The fixed foot of a six-axis teaching arm carries the vertical first axis and houses its cable loop. Datum: centre of the mounting face, z up, x rearward, mm.

- Floor: four M12 studs on a 300 square; 10 mm dowels, 10 proud, at x −139 and 160.
- Reducer output, facing down at z 172: pilot 135, six M14 threads on a 90 circle, first at 30°; 8 mm dowel at (28, 48.5). Its case fills radius 80 above z 176 and, with its screws, 95 above z 194. A 6 mm hose brings its grease from an M6 nipple on the foot's +y side to the middle of the seat.
- Turret ring turning at z 225.8, radius 130–140.
- Cable guard, 34 thick, rolling round the axis at radius 107 between z 14 and 191; its upper leg slides on a 4 mm glide plate, held at z 152 by three M4 screws on radius 96. Cables leave into a 200 × 128 box at x 184, centred on z 100 and held by six M5 screws at y 0 and ±75, z 27 and 173.
- Stop pin 22 × 95, top at z 225, radius 158, 140° from x; a 34 × 55 sleeve surrounds its top. In a crash it bends at 14 kN, near z 217.
- Crash into an end stop: 2,500 N m about any axis.
- Dusty workshop; 300 a year.

A drum, a central pedestal, four feet and a mouth for the cable box make a shape for sand casting, and 300 a year justifies the pattern. Ductile iron takes the shocks at the stop pin.

The pedestal stands inside the drum, and the ring between them, about 47 mm wide, gives the 34 mm guard room to roll. As a tube, the pedestal's 9 mm wall sees about 16 MPa from 2,500 N m in bending. The 9 mm floor that joins its foot to the drum works far harder, at about 140 MPa, and still holds: common ductile iron yields at about 250 MPa. The pedestal is hollow from below, so the six M14 screws are driven upward through a 20 mm wall into the reducer.

The drum's wall is 7 to 8 mm, with 1° of draft, and its top at z 225 leaves 0.8 mm under the turret's ring. A 44 mm boss holds the stop pin 40 mm deep, with a set screw from the side so that the pin can be changed. The feet are 20 mm thick and spot-faced for washers. The pilot seat, drum top, sole and box face are milled; left as cast, the top could scatter by more than its 0.8 mm gap.

The model, in build123d:

```python
"""Base."""

import math
from collections import namedtuple
from build123d import *

X, Y, Z, ORIGIN = Vector(1, 0, 0), Vector(0, 1, 0), Vector(0, 0, 1), Vector(0, 0, 0)
PITCH = {2: 0.4, 3: 0.5, 4: 0.7, 5: 0.8, 6: 1, 8: 1.25, 10: 1.5, 12: 1.75, 14: 2, 32: 1.5}
TAP_DRILL = {2: 1.6, 3: 2.5, 4: 3.3, 5: 4.2, 6: 5, 8: 6.8, 10: 8.5, 12: 10.2, 14: 12, 32: 30.5}
CLEARANCE = {2: 2.4, 3: 3.4, 4: 4.5, 5: 5.5, 6: 6.6, 8: 9, 10: 11, 12: 13.5, 14: 15.5}
HEAD = {2: 3.8, 3: 5.5, 4: 7, 5: 8.5, 6: 10, 8: 13, 10: 16, 12: 18, 14: 21}  # ISO 4762
SUNK_HEAD = {4: 8.96}  # ISO 10642
DRILL_POINT = 140
LEAD = 0.5
STOCK = 3
EDGE = 1
REAM_STOCK, REAM_SHORT = 0.2, 0.5  # what the drill leaves for the reamer, and how far short of the drill's cone that stops
GROOVE_W = 2.7
GROOVE_H = 1.5
ZERO_PIN = 6
Cycloid = namedtuple("Cycloid", "d pilot flange_at flange length circle screw output out_circle out_screw sleeve gear seal seal_w o_ring sump dowel_r")
RV40 = Cycloid(190, 160, 22, 24, 76, 175, 8, 135, 90, 14, 35, 25, 55, 8, 131, 50, 56)
OUTPUT_SCREWS = 6
OUTPUT_SEAT = 3
OUTPUT_DOWEL = 8
OUTPUT_DOWEL_L = 16
J1_GAP = 74
CLIP_TAB = 16
EARTH_BOSS = 14
BASE_DOWEL_X, BASE_DOWEL, BASE_DOWEL_PROUD = (-139, 160), 10, 10  # one in a hole of the base, one in a slot
FOOT, FOOT_T, FOOT_WAIST, FOOT_PITCH, FOOT_HOLE, FOOT_SPOT = 182, 20, 146, 300, 15, 28
DRUM_R, DRUM_H, GALLERY_R, GALLERY_FLOOR = 141, 225, 131, 14
PEDESTAL_R, PEDESTAL_WALL, OUTPUT_WALL, SOLE_R, SOLE_RELIEF, CLAMP_CIRCLE = 82, 9, 20, 126, 5, 220
J1_SUMP_DEPTH = 8
J1_INLET_Z = 113
GREASE_HOSE_Y = 25
EARTH_AT, TRUNK_CLIP_R, TRUNK_CLIP_ANGLE, TRUNK_CLIP_Z = Vector(90, 0, 100), 92, -22, 64  # both are reached through the connector box's opening
GLIDE_Z = 152
GLIDE_T = 4
GLIDE_ANGLE = 22
GLIDE_SCREW_R = 96
GLIDE_SCREW_STEP = 48
GLIDE_LUG_W = 14
GLIDE_LUG_H = 16
NECK_X, NECK_Y, NECK_H, NECK_ROOM_Y, PAD_X, PAD_Y, PLINTH_Y, PLINTH_H = 184, 106, 184, 92, 117, 114, 113, 62
BOX_Z = 100
BOX_SCREW_Y, BOX_SCREW_Z = (-75, 0, 75), 73
BOX_OPENING = (172, 112)
J1_STOP_R, J1_STOP_ANGLE, J1_STOP_Z, STOP_BOSS_D, STOP_BOSS_H = 158, 140, 170, 44, 52
STOP_PIN_D, STOP_PIN_SUNK, STOP_SLEEVE_D = 22, 40, 34
J1_ZERO_AT = Vector(135.5, 0, 0).rotate(Axis.Z, 45)
J1_FACE = 322
Holes = namedtuple("Holes", "at out d depth tap thread through fit sink", defaults=(False, 0))  # out: the way that the drill comes from
Bore = namedtuple("Bore", "at out d depth lead", defaults=(0,))
Slot = namedtuple("Slot", "at out d depth along length")  # length: between the centres of its ends
Groove = namedtuple("Groove", "at out d")  # for an O-ring in a face; d is its outer diameter


def drilled(at, out, d, depth, through=True):
    return Holes(at, out, d, depth, 0, 0, through)


def countersunk(at, out, d, depth, head):
    return Holes(at, out, d, depth, 0, 0, True, sink=head)


def reamed(at, out, d, depth, through=False):
    return Holes(at, out, d, depth, 0, 0, through, True)


def tapped(at, out, size, thread, through=False):
    return Holes(at, out, TAP_DRILL[size], thread if through else thread + 2 * PITCH[size], size, thread, through)


def place(at, out, x=None):
    """A place whose z points along out."""
    return Location(Plane(at, x_dir=x or (Y if abs(out.X) > 0.9 else X), z_dir=out))


def polar(r, angle):
    return r * math.cos(math.radians(angle)), r * math.sin(math.radians(angle))


def ring(centre, axis, count, circle, start=0):
    """Points on a bolt circle; the same points whichever way the axis points."""
    u, v = (Y, Z) if abs(axis.X) > 0.9 else (Z, X) if abs(axis.Y) > 0.9 else (X, Y)
    return [centre + u * a + v * b for a, b in (polar(circle / 2, start + 360 * k / count) for k in range(count))]


def corners(centre, u, v):
    return [centre + u * (a / 2) + v * (b / 2) for a in (-1, 1) for b in (-1, 1)]


def outline(*points):
    """A face through (x, y) or (x, y, corner radius)."""
    edges, marks = [], []
    if sum(a[0] * b[1] - a[1] * b[0] for a, b in zip(points, points[1:] + points[:1])) < 0:
        points = points[::-1]
    for before, here, after in zip(points[-1:] + points[:-1], points, points[1:] + points[:1]):
        p, r = Vector(*here[:2]), sum(here[2:])
        a, b = (Vector(*before[:2]) - p).normalized(), (Vector(*after[:2]) - p).normalized()
        half = math.radians(a.get_angle(b)) / 2
        marks.append((p + a * (r / math.tan(half)), p + (a + b).normalized() * (r / math.sin(half) - r), p + b * (r / math.tan(half))) if r else (p, None, p))
    for (start, middle, end), following in zip(marks, marks[1:] + marks[:1]):
        if middle is not None:
            edges.append(Edge.make_three_point_arc(start, middle, end))
        if (following[0] - end).length > 1e-6:
            edges.append(Edge.make_line(end, following[0]))
    return Face(Wire(edges))


def belted(a, ra, b, rb):
    """The face that a belt round two circles encloses."""
    a, b = Vector(*a), Vector(*b)
    u = (b - a).normalized()
    lean = (ra - rb) / (b - a).length
    left, right = (u * lean + Z.cross(u) * (side * math.sqrt(1 - lean**2)) for side in (1, -1))
    return Face(Wire([Edge.make_three_point_arc(a + left * ra, a - u * ra, a + right * ra), Edge.make_line(a + right * ra, b + right * rb),
                      Edge.make_three_point_arc(b + right * rb, b + u * rb, b + left * rb), Edge.make_line(b + left * rb, a + left * ra)]))


def turned(*profile, at=Location()):
    """A solid of revolution through (radius, z) or (radius, z, corner radius)."""
    return at * Solid.revolve(Plane.XZ * outline(*profile), 360, Axis.Z)


def rod(d, z0, z1, at=Location()):
    return turned((0, z0), (d / 2, z0), (d / 2, z1), (0, z1), at=at)


def cut(*rows):
    """Drills, taps, bores, slots and grooves the part that is being built."""
    tools = []
    for row in rows:
        r = row.d / 2
        if isinstance(row, Slot):
            tool = Solid.extrude(Pos(0, 0, STOCK) * belted((-row.length / 2, 0), r, (row.length / 2, 0), r), Z * (-row.depth - STOCK))
        elif isinstance(row, Groove):
            tool = turned((r, 0.5), (r, -GROOVE_H), (r - GROOVE_W, -GROOVE_H), (r - GROOVE_W, 0.5))
        else:
            profile = hole_profile(row)
            tool = turned((0, profile[0][1]), *profile)
        tools += [place(at, row.out, getattr(row, "along", None)) * tool for at in row.at]
    add(tools, mode=Mode.SUBTRACT)


def hole_profile(row):
    r, deep = row.d / 2, -row.depth
    if isinstance(row, Bore):
        return [(r + row.lead, STOCK), *[(r + row.lead, 0), (r, -row.lead)] * bool(row.lead), (r, deep), (0, deep)]
    wide = row.tap / 2 or r
    mouth = [(row.sink / 2 + 0.5, 0.5), (wide, wide - row.sink / 2)] if row.sink else [(wide, 0.5)]
    if row.through:
        return [*mouth, (wide, deep), (0, deep)]
    if row.tap:
        mouth = [*mouth, (wide, -row.thread), (r, -row.thread)]
    if row.fit:
        mouth, r, deep = [*mouth, (r, deep), (r - REAM_STOCK / 2, deep)], r - REAM_STOCK / 2, deep - REAM_SHORT
    return [*mouth, (r, deep), (0, deep - r / math.tan(math.radians(DRILL_POINT / 2)))]


def faces_at(part, at, out):
    """The flat faces that lie level with that point and look that way."""
    return part.faces().filter_by(GeomType.PLANE).filter_by(lambda f: f.normal_at().dot(out) > 0.9999 and abs((f.center() - at).dot(out)) < 0.001)


def break_edges(part, at, out):
    """Chamfers the outline of those faces."""
    chamfer([edge for face in faces_at(part, at, out) for edge in face.outer_wire().edges()], EDGE)


def output_dowel(unit):
    return Vector(*polar(unit.dowel_r, 180 / OUTPUT_SCREWS), unit.length)


def output_seat(at, unit):
    """For the cycloidal output that stands at that place: pilot recess, the O-ring's groove at its rim, and a radial slot for its dowel."""
    face, dowel, out = (at * Pos(0, 0, unit.length)).position, (at * Pos(output_dowel(unit))).position, -at.z_axis.direction
    return [Bore([face + out * OUTPUT_SEAT], out, unit.output, OUTPUT_SEAT, LEAD), Groove([face], out, unit.output), Slot([dowel], out, OUTPUT_DOWEL, OUTPUT_DOWEL_L / 2 + 1, (dowel - face).normalized(), 2)]


FEET = corners(ORIGIN, X * FOOT_PITCH, Y * FOOT_PITCH)
J1_OUTPUT, J1_OUTPUT_Z = place(Z * (J1_FACE - J1_GAP), -Z, Y), J1_FACE - J1_GAP - RV40.length
J1_SEAT = output_seat(J1_OUTPUT, RV40)
J1_SCREW_FACE = Bore([Z * (J1_OUTPUT_Z - OUTPUT_WALL - 2)], -Z, RV40.out_circle + HEAD[RV40.out_screw] + 4, 2)
J1_OUTPUT_HOLES = drilled(ring(Z * J1_OUTPUT_Z, Z, OUTPUT_SCREWS, RV40.out_circle, 30), Z, CLEARANCE[RV40.out_screw], OUTPUT_WALL)
J1_ZERO_HOLE = reamed([J1_ZERO_AT + Z * DRUM_H], Z, ZERO_PIN, 12)


def pad_at(way, z):
    return Vector(PAD_X, way * (PAD_Y - (z - FOOT_T) * math.tan(math.radians(1))), z)


J1_INLET = tapped([pad_at(1, J1_INLET_Z)], Y, 6, pad_at(1, J1_INLET_Z).Y - NECK_ROOM_Y, True)
J1_SUMP_TAP = tapped([Z * (J1_OUTPUT_Z - OUTPUT_WALL)], -Z, 6, OUTPUT_WALL - J1_SUMP_DEPTH, True)
GREASE_HOSE_HOLE = drilled([Vector(PEDESTAL_R, GREASE_HOSE_Y, J1_INLET_Z)], X, 10, 2 * PEDESTAL_WALL)
EARTH_TAP = tapped([EARTH_AT], X, 5, 9)
TRUNK_CLIP_TAP = tapped([Vector(*polar(TRUNK_CLIP_R, TRUNK_CLIP_ANGLE), TRUNK_CLIP_Z)], X.rotate(Axis.Z, TRUNK_CLIP_ANGLE), 6, 11.5)
GLIDE_HOLES = countersunk([Vector(*polar(GLIDE_SCREW_R, k * GLIDE_SCREW_STEP), GLIDE_T) for k in (-1, 0, 1)], Z, CLEARANCE[4], GLIDE_T, SUNK_HEAD[4])
GLIDE_TAPS = tapped([Vector(p.X, p.Y, GLIDE_Z).rotate(Axis.Z, GLIDE_ANGLE) for p in GLIDE_HOLES.at], Z, 4, 9.5)
GLIDE_SPOTS = Bore([p + Z * 2 for p in GLIDE_TAPS.at], Z, 25, 2)
BASE_DOWEL_HOLE, BASE_DOWEL_SLOT = reamed([X * BASE_DOWEL_X[0]], -Z, BASE_DOWEL, BASE_DOWEL_PROUD + 1), Slot([X * BASE_DOWEL_X[1]], -Z, BASE_DOWEL, BASE_DOWEL_PROUD + 1, X, 3)
FOOT_SPOTS = Bore([p + Z * FOOT_T for p in FEET], Z, FOOT_SPOT, 1.5)
FOOT_HOLES = drilled(FEET, -Z, FOOT_HOLE, FOOT_T)
BOX_TAPS = tapped([Vector(NECK_X, y, BOX_Z + z) for y in BOX_SCREW_Y for z in (-BOX_SCREW_Z, BOX_SCREW_Z)], X, 5, 11)
CLAMP_HOLES = drilled(ring(Z * SOLE_RELIEF, Z, 4, CLAMP_CIRCLE), -Z, 8.5, GALLERY_FLOOR - SOLE_RELIEF)  # they hold the casting on the mill
J1_STOP_AT, J1_STOP_OUT = Vector(*polar(J1_STOP_R, J1_STOP_ANGLE), J1_STOP_Z), X.rotate(Axis.Z, J1_STOP_ANGLE)
J1_STOP_SPOT, J1_STOP_HOLE = Bore([J1_STOP_AT + Z * 2], Z, STOP_SLEEVE_D + 2, 2), reamed([J1_STOP_AT], Z, STOP_PIN_D, STOP_PIN_SUNK)
J1_STOP_TAP = tapped([J1_STOP_AT + J1_STOP_OUT * (STOP_BOSS_D / 2) - Z * (STOP_PIN_SUNK / 2)], J1_STOP_OUT, 6, (STOP_BOSS_D - STOP_PIN_D) / 2 + 1, True)
PAD_TAPS = [tapped([pad_at(way, z) for z in (66, 160)], Y * way, 8, 12) for way in (-1, 1)]  # for transport brackets
FRONT_LUG_X, FRONT_LUG_Y, FRONT_LUG_H = -154, 18, 80
FRONT_LUG_TAPS = tapped([Vector(FRONT_LUG_X + 8, z * math.tan(math.radians(2)) - FRONT_LUG_Y, z) for z in (40, 70)], -Y, 4, 8)  # for a label or a bracket


def stop_boss(z, more=0):
    return Plane.XY.offset(z) * belted(polar(J1_STOP_R, J1_STOP_ANGLE), STOP_BOSS_D / 2 + more, polar(J1_STOP_R - 45, J1_STOP_ANGLE), STOP_BOSS_D - 6 + more)


def base_outside(stock=0):
    with BuildPart() as base:
        lobe = [(-FOOT, FOOT, 30), (-FOOT + 68, FOOT, 30), (-FOOT + 110, FOOT_WAIST, 30)]
        front = [(-FOOT_WAIST, FOOT - 110, 30), (-FOOT, FOOT - 68, 30)]
        half = [*front, *lobe, *[(-x, y, r) for x, y, r in lobe[::-1]]]
        extrude(Plane.XY.offset(-stock) * outline(*half, *[(x, -y, r) for x, y, r in half[::-1]]), FOOT_T + stock, taper=2)
        fillet(base.edges().group_by(Axis.Z)[-1], 3)
        top = DRUM_H + stock
        add(turned((0, 5), (DRUM_R + 3, 5), (DRUM_R + 3, FOOT_T + 0.5), (DRUM_R, FOOT_T + 4, 6), (DRUM_R - (top - FOOT_T) * math.tan(math.radians(1)), top), (0, top)))
        rear = NECK_X + stock / 2  # the connector box's face
        extrude(Plane.XY.offset(-stock) * outline((60, -NECK_Y), (rear + 4, -NECK_Y), (rear + 4, NECK_Y), (60, NECK_Y)), NECK_H + stock, taper=1)
        fillet(base.edges().filter_by(Axis.X).filter_by_position(Axis.Z, NECK_H - 1, NECK_H + 1), 6)
        with BuildPart():
            plinth = extrude(Plane.XY.offset(-stock) * outline((PAD_X, -PLINTH_Y), (rear + 3, -PLINTH_Y), (rear + 3, PLINTH_Y), (PAD_X, PLINTH_Y)), PLINTH_H + stock, taper=1)
            fillet(plinth.edges().group_by(Axis.Z)[-1].filter_by(Axis.X), 6)
        extrude(Plane.XY.offset(FOOT_T - 1) * outline((PAD_X - 15, -PAD_Y, 6), (PAD_X + 15, -PAD_Y, 6), (PAD_X + 15, PAD_Y, 6), (PAD_X - 15, PAD_Y, 6)), 158, taper=1)
        extrude(Plane.XY.offset(-stock) * outline((FRONT_LUG_X, -FRONT_LUG_Y, 4), (-130, -FRONT_LUG_Y), (-130, FRONT_LUG_Y), (FRONT_LUG_X, FRONT_LUG_Y, 4)), FRONT_LUG_H + stock, taper=2)
        extrude(stop_boss(J1_STOP_Z - STOP_BOSS_H, 0.5), STOP_BOSS_H + 2, taper=1)
        add(turned((0, NECK_H - 2), (7.4, NECK_H - 2), (6.4, top), (0, top), at=Pos(J1_ZERO_AT)))
        if not stock:
            split(bisect_by=Plane.YZ.offset(NECK_X), keep=Keep.BOTTOM)
    return base.part


def base_rooms(past=1):
    """The harness's gallery with its way to the box, and the hollow under the pedestal."""
    seat, sump, under = J1_SEAT[0].at[0].Z + (STOCK if past > 1 else 0), J1_OUTPUT_Z - J1_SUMP_DEPTH, J1_SCREW_FACE.at[0].Z
    with BuildPart() as rooms:
        add(turned((PEDESTAL_R + 4, GALLERY_FLOOR, 6), (GALLERY_R + 2, GALLERY_FLOOR, 6), (GALLERY_R - 1, DRUM_H + 0.5), (GALLERY_R - 1, DRUM_H + past), (0, DRUM_H + past), (0, sump), (RV40.sump / 2, sump, 2), (RV40.sump / 2 + 1, seat), (PEDESTAL_R, seat)))
        extrude(Plane.YZ.offset(92) * outline((-NECK_ROOM_Y, 26, 8), (NECK_ROOM_Y, 26, 8), (NECK_ROOM_Y, NECK_H - 18, 8), (-NECK_ROOM_Y, NECK_H - 18, 8)), NECK_X - 18 - 92)
        with BuildSketch(Plane.YZ.offset(NECK_X - 20)):
            with Locations((0, BOX_Z)):
                RectangleRounded(*BOX_OPENING, 12)
        extrude(amount=20 + past)
        add(rod(EARTH_BOSS, -12, 0, place(EARTH_AT, X)), mode=Mode.SUBTRACT)
        add(rod(CLIP_TAB, -14, 0, place(TRUNK_CLIP_TAP.at[0], TRUNK_CLIP_TAP.out)), mode=Mode.SUBTRACT)
        for p in GLIDE_SPOTS.at:  # the glide plate's lugs
            extrude(Plane.XY.offset(p.Z) * belted((p.X, p.Y), GLIDE_LUG_W / 2, (0.7 * p.X, 0.7 * p.Y), GLIDE_LUG_W / 2 + 1), GLIDE_LUG_H, dir=-Z, mode=Mode.SUBTRACT)
        add(turned((0, -past), (SOLE_R, -past), (SOLE_R, SOLE_RELIEF, 3), (PEDESTAL_R + 4 - PEDESTAL_WALL, SOLE_RELIEF, 4), (PEDESTAL_R - PEDESTAL_WALL, under, 8), (0, under)))
    return rooms.part


with BuildPart() as base:
    add(base_outside())
    add(base_rooms(), mode=Mode.SUBTRACT)
    break_edges(base, X * NECK_X, X)
    cut(*J1_SEAT, J1_SCREW_FACE, J1_OUTPUT_HOLES, J1_ZERO_HOLE, J1_INLET, J1_SUMP_TAP, GREASE_HOSE_HOLE, EARTH_TAP, TRUNK_CLIP_TAP, FOOT_SPOTS, FOOT_HOLES, CLAMP_HOLES, BOX_TAPS)
    cut(BASE_DOWEL_HOLE, BASE_DOWEL_SLOT, J1_STOP_SPOT, J1_STOP_HOLE, J1_STOP_TAP, FRONT_LUG_TAPS, *PAD_TAPS, GLIDE_SPOTS, GLIDE_TAPS)

result = base.part
```
